A large rotor must be locked while people load it, and the same spot has to count its turns. Design the bracket that holds the index plunger and the inductive sensor. Datum: the base's flat top face and the rotor's vertical axis. The rotor's head has a radius of 205 mm and carries four radial holes, 14 mm in diameter, 28 mm above the face. Plunger and sensor both look at that row. The plunger has an M20 x 1.5 thread 33 mm long, a 12 mm pin and 12 mm of travel; drawn back, its pin ends level with its thread. The sensor is M12 x 1 with a range of 4 mm. The base has two M10 threads, 20 mm deep, 124 mm apart on a line 222.5 mm from the axis. Other parts of the rotor sweep past 50 mm above the face. Someone leaning on the arm puts 6 kN on the pin, along the rim, either way. Three a year.

The pin's 6 kN acts 28 mm above the face, so the bracket is a low, solid block of S235 and not a bent plate. It is 33 mm thick, the length of the plunger's thread, so the drawn pin ends flush with the inner face, 1 mm from the rotor. The foot is 152 mm wide and 20 mm high, with 11 mm holes for the two M10 screws. At about 50 kN of preload each, they hold 15 kN by friction. The upright is 88 mm wide and 45 mm high, 5 mm under the sweeping parts. The plunger sits in the middle. The sensor is 28 mm beside it, which leaves room for both hexagons and puts it on the same row of holes. A 7 mm radius at the foot of the upright still clears the screw heads. It is milled from flat bar in two set-ups.

The model, in CadQuery:

```python
"""Lock block, drawn lying on its inner face.

The origin is under the plunger, on the base's top face and 206 mm from the rotor's axis; y is up and z points away from the rotor.
"""

import cadquery as cq

PEDESTAL_H = 1075
LOCK_Z = 1103
LOCK_T = 33
PICKUP_X = 28
LOCK_BLOCK = [(-76, 0), (76, 0), (76, 20), (44, 20), (44, 45), (-44, 45), (-44, 20), (-76, 20)]

lock = (
    cq.Workplane("XY")
    .polyline(LOCK_BLOCK)
    .close()
    .extrude(LOCK_T)
    .edges("|Z and >Y")
    .fillet(3)
    .edges("|Z")
    .edges(cq.selectors.BoxSelector((-45, 19, 0), (45, 21, LOCK_T)))
    .fillet(7)
)

# screw
lock = (
    lock.copyWorkplane(cq.Workplane("XZ", origin=(0, 0, LOCK_T / 2)))
    .pushPoints([(-62, 0), (62, 0)])
    .circle(11 / 2)
    .cutThruAll()
)

# plunger and pickup
lock = (
    lock.copyWorkplane(cq.Workplane("XY", origin=(0, LOCK_Z - PEDESTAL_H, 0)))
    .circle(20 / 2)
    .moveTo(PICKUP_X, 0)
    .circle(12 / 2)
    .cutThruAll()
)

result = lock
```
